Depths here are from the stator's rear face, going back. The cap closes a 42 mm stepper and takes the thrust of its screw shaft, 525 N toward the rear.

The stator is 42 square with a 25 mm bore; the rotor ends 1.5 inside it, with an air gap of 0.06. The thrust bearing, 17 x 6, ends at 5.5. A 10 mm hexagon nut and the shaft's end follow, up to 8.7. Four M3 tie screws on a 31 square have pan heads, 5.6 x 2.4, that seat at 7.1 and should not stand proud.

The winding and a small board need 6.4 of depth, from a circle of 27.4 out to an octagon 36.8 across the flats. The board's tongue, 6.6 wide, leaves through one side at 4 to 5. A cable cover is screwed there by two M2, 16.6 apart, at 2.5. Total depth up to 12. 2,000 a year, and more for other motors.

Thrust enters at the bearing's outer ring and leaves through the four tie screws, so the floor between them has to be one solid piece. I die cast it in A380, since other motors share the die, and paint it black.

It is 9.5 deep. The winding's room takes 7 and leaves a floor of 2.5. Around the bearing the hub is thicker: the seat's shoulder lies 4 from the outer face, with a 14 bore through it that clears the nut's corners at 11.5. Rim, bearing seat and a spigot of 24.98 x 1 are turned in one chucking, to keep the air gap even. The spigot stays 0.5 off the rotor.

The tie heads lie flush in cast counterbores, 2.4 deep and slightly tapered. A cast window, 9 wide and 6 deep, lets the tongue out and is open at the rim, so the board drops in with the stator.

CAD program (build123d, mm):

```python
"""Rear cap. Its outer face is at z = 0 and the stator's rear face at z = 9.5, so depths from the stator count down from there."""

from math import radians, sin
from build123d import *

CLEAR = {2: 2.4, 2.5: 2.7, 3: 3.4, 4: 4.5}
EDGE, LEAD_IN, BLEND = 0.3, 0.5, 0.8
SPAN = 139
END_T = 10
BRACKET_T = 15
BRACKET_X = END_T + SPAN
BASE_L = BRACKET_X + BRACKET_T
MOTOR_W = 42
MOTOR_HOLES = 31
FRONT_L, REAR_L, CAP_CORNER, CAP_R, CAP_DRAFT = 8.5, 9.5, 4.3, 1, 1
SHEET_T = 0.5
STATOR_SHEETS = 32
TIE_CB, TIE_CB_DEPTH, TIE_CB_DRAFT = 5.8, 2.4, 0.15
STACK_L = STATOR_SHEETS * SHEET_T
STACK_X = BASE_L + FRONT_L
STACK_END = STACK_X + STACK_L
MOTOR_END = STACK_END + REAR_L
CLOSE_FIT = 0.02
REAR_DEPTH = 7
CAP_ROOM = 18.8
CAP_ROOM_R = 1.5
CORE_DRAFT = 3
HUB_D, SPIGOT_H, REAR_BORE, WINDOW_W, WINDOW_DEPTH = 26, 1, 14, 9, 6
STATOR_BORE = 25
POLES = 8
CORE_SHEETS = 11
MAGNET_T = 1.5
SPACER_T = 1
REAR_GAP = 0.5  # rotor to the cap's spigot
MOTOR_BEARING = dict(bore=6, outside=17, width=6, split=9.9)  # 706A, a pair face to face: each may take 720 N along the axis
CORE_L = CORE_SHEETS * SHEET_T
MAGNET_X = STACK_END - SPIGOT_H - REAR_GAP - CORE_L - MAGNET_T
REAR_BEARING_X = MAGNET_X + MAGNET_T + CORE_L + SPACER_T
LOCK_X = REAR_BEARING_X + MOTOR_BEARING["width"]
REAR_SEAT_Z = MOTOR_END - LOCK_X
COVER_X = 191
COVER_SCREWS = 16.6
COVER_THREAD = 5


def corners(x, y):
    return [(a * x / 2, b * y / 2) for a, b in ((-1, -1), (1, -1), (1, 1), (-1, 1))]


MOTOR_SPOTS = corners(MOTOR_HOLES, MOTOR_HOLES)


def octagon(apothem):
    with BuildSketch(mode=Mode.PRIVATE) as shape:
        RegularPolygon(apothem, POLES, major_radius=False, rotation=180 / POLES)
    return shape.sketch


def cap_shell(length, depth):
    """A cap's cup, closed at z = 0: room for the coil ends, and a hub whose spigot enters the stator's bore."""
    with BuildPart(mode=Mode.PRIVATE) as shell:
        with BuildSketch(Plane.XY.offset(length)) as outline:
            Rectangle(MOTOR_W, MOTOR_W)
            chamfer(outline.vertices(), CAP_CORNER)
            fillet(outline.vertices(), CAP_R)
        extrude(amount=-length, taper=CAP_DRAFT)
        chamfer(shell.edges().group_by(Axis.Z)[0], LEAD_IN)
        with BuildSketch(Plane.XY.offset(length)) as room:
            add(octagon(CAP_ROOM))
            fillet(room.vertices(), CAP_ROOM_R)
        extrude(amount=-depth, taper=CORE_DRAFT, mode=Mode.SUBTRACT)
        with BuildSketch(Plane.XZ):
            spigot, root = (STATOR_BORE - CLOSE_FIT) / 2, HUB_D / 2 + depth * sin(radians(CORE_DRAFT))
            Polygon((0, length - depth), (root, length - depth), (HUB_D / 2, length), (spigot, length), (spigot, length + SPIGOT_H - EDGE),
                    (spigot - EDGE, length + SPIGOT_H), (0, length + SPIGOT_H), align=None)
        revolve(axis=Axis.Z)
        fillet(shell.edges().filter_by_position(Axis.Z, length - depth - 0.01, length - depth + 0.01), BLEND)
    return shell.part


def cable_window():
    """The notch in the rear cap's wall that the board's tongue passes."""
    with BuildPart(mode=Mode.PRIVATE) as window:
        with BuildSketch(Plane.XY.offset(REAR_L + SPIGOT_H)), Locations((-CAP_ROOM - 1, 0)):
            Rectangle(6, WINDOW_W)
        extrude(amount=-WINDOW_DEPTH - SPIGOT_H, taper=CORE_DRAFT)
    return window.part


shell, window = cap_shell(REAR_L, REAR_DEPTH), cable_window()
seat, top = MOTOR_BEARING["outside"] / 2, REAR_L + SPIGOT_H
with BuildPart() as cap:
    add(shell)
    with BuildSketch(Plane.XZ):
        Polygon((0, 0), (REAR_BORE / 2, 0), (REAR_BORE / 2, REAR_SEAT_Z), (seat, REAR_SEAT_Z), (seat, top - EDGE), (seat + EDGE, top),
                (0, top), align=None)
    revolve(axis=Axis.Z, mode=Mode.SUBTRACT)
    with Locations(MOTOR_SPOTS):
        Hole(CLEAR[3] / 2)
        Cone(TIE_CB / 2 + TIE_CB_DRAFT, TIE_CB / 2, TIE_CB_DEPTH, align=(Align.CENTER, Align.CENTER, Align.MIN), mode=Mode.SUBTRACT)
    add(window, mode=Mode.SUBTRACT)
    with Locations(Plane.ZY.offset(MOTOR_W / 2)), Locations([(MOTOR_END - COVER_X, s * COVER_SCREWS / 2) for s in (-1, 1)]):
        Hole(2 / 2, COVER_THREAD)

result = cap.part
```
